- Carries a servo motor's ten magnets on the shaft and closes their magnetic circuit.
- Shaft seat: ground to 26.028 to 26.041 mm, with a 31 mm collar at the front end as a stop.
- Magnets: 45 long, 12 wide, about 3.6 thick, flat underneath and round on top; glued on with 0.05 mm of adhesive. Their outside must lie on a 48.4 mm circle.
- A brake hub bears on the rear face, 47 mm behind the collar.
- Torque to the shaft: 9.54 N m peak, reversing; no slip is allowed, since the encoder's zero depends on it.
- Up to 5000 rpm. Balance is corrected by drilling the end faces.
- Yearly need: 20,000.

Ten flats all the way along would take ten milling passes from bar. Pressed from iron powder and sintered, they come free with the shape, and the steel still carries the flux.

The magnets' circle puts the flats 41 mm apart. Each is 12.7 mm wide between its 1 mm corner radii, enough for a 12 mm magnet. Between flat and bore 7.5 mm of steel remains.

Sintering is not accurate enough for the bore, so it is turned and ground to 26 H6. The fit is then 0.015 to 0.041 mm tight. At its loosest it presses with about 24 MPa; with friction of 0.1 over the 46 mm between the chamfers, that carries some 115 N m, more than ten times the peak. No keyway is needed, and there is no play to upset the zero.

The core fills the 47 mm between collar and hub, so the magnets sit 1 mm inside each end.

CAD program (FreeCAD, mm):

```python
"""Rotor core."""

import math

import FreeCAD as App
import Part
from FreeCAD import Vector

LEAD_IN = 0.5
SHEETS = 90
SHEET_T = 0.5
STACK = SHEETS * SHEET_T
STACK_FRONT = 32.5
STACK_REAR = STACK_FRONT + STACK
POLES, CORE_FLATS, CORE_BORE = 10, 41, 26
CORE_FRONT, CORE_REAR = STACK_FRONT - 1, STACK_REAR + 1

length = CORE_REAR - CORE_FRONT
corner_radius = CORE_FLATS / 2 / math.cos(math.pi / POLES)
corners = []
for i in range(POLES):
    angle = (2 * i + 1) * math.pi / POLES
    corners.append(Vector(corner_radius * math.cos(angle), corner_radius * math.sin(angle), 0))

outline = Part.Face(Part.makePolygon(corners + [corners[0]]))
core = outline.extrude(Vector(0, 0, length))
core = core.makeFillet(1, [e for e in core.Edges if e.BoundBox.ZLength > length / 2])

core = core.cut(Part.makeCylinder(CORE_BORE / 2, length + 2, Vector(0, 0, -1)))
bore_edges = [e for e in core.Edges if isinstance(e.Curve, Part.Circle) and e.Curve.Radius > 1.5]
core = core.makeChamfer(LEAD_IN, bore_edges)

result = core
Part.show(result)
```
